Job: carry the steering movement from a front wheel's lever back to a crank behind the driver, one on each side of the cart, 120 a year.

With the wheels straight, the two ball centres lie 1,129.5 apart. Both joints are bought rod ends with a male M12 right-hand shank, threaded from 20 to 63 from the ball's centre, and each is locked by a nut 6 thick. The length must be adjustable by a few millimetres when the toe is set; a joint's stud may be taken out for that.

The link pushes as well as pulls. The worst case is a blocked wheel at full lock, whose 325 N m acts on a lever with 69.6 of effective arm: 4.7 kN. It works in the open, in splashed mud.

A long link that pushes is sized by buckling, so I want a tube. Thick-walled S355 tube, 18 outside and 10 inside, is sawn to 1,039.5 and zinc-plated.

Its second moment of area is π(18⁴ − 10⁴)/64 = 4,660 mm⁴. Between the ball centres it buckles at π² × 210,000 × 4,660 / 1,129.5² = 7.6 kN, 1.6 times the worst push.

The 10 bore is just under the tapping size for M12, so the ends are drilled out to 10.2 and tapped, and no end pieces need welding in. Each end of the tube stands 45 from its ball. That leaves room for the lock nut and puts 18 of shank in the thread, one and a half diameters. The thread is 26 deep, so a joint can go 8 further in.

Both threads are right-handed. The toe is set by lifting out one stud and turning its rod end, in steps of one pitch.

CAD program (CadQuery, mm):

```python
"""Drag link."""

import math
import cadquery as cq

RIGHT = -1
KINGPIN_X = 480
KINGPIN_Y = -1060
LEVER_T = 8
LEVER_Z = 588.5
LINK_ARM = 80
UPRIGHT_HIGH = 137
BALL_RISE, ROD_SETBACK, ROD_D = 24, 45, 18
TOP_LEVER_Z = LEVER_Z + LEVER_T + UPRIGHT_HIGH
CRANK_X = 445
CRANK_Y = 65
CRANK_Z = 828

CRANK_BALL_Z = CRANK_Z + LEVER_T + BALL_RISE
ROD_BORE, ROD_THREAD = 10, 26  # both threads are right-handed: the toe is set by turning a rod end with its stud lifted out
THREAD_D = 12

balls = (
    (RIGHT * (KINGPIN_X + LINK_ARM), KINGPIN_Y, TOP_LEVER_Z + LEVER_T + BALL_RISE),
    (RIGHT * (CRANK_X + LINK_ARM), CRANK_Y, CRANK_BALL_Z),
)

rod = (
    cq.Workplane("XY")
    .circle(ROD_D / 2)
    .extrude(math.dist(*balls) - 2 * ROD_SETBACK)
    .faces(">Z")
    .workplane()
    .cboreHole(ROD_BORE, THREAD_D, ROD_THREAD)
    .faces("<Z")
    .workplane()
    .hole(THREAD_D, ROD_THREAD)
)

result = rod
```
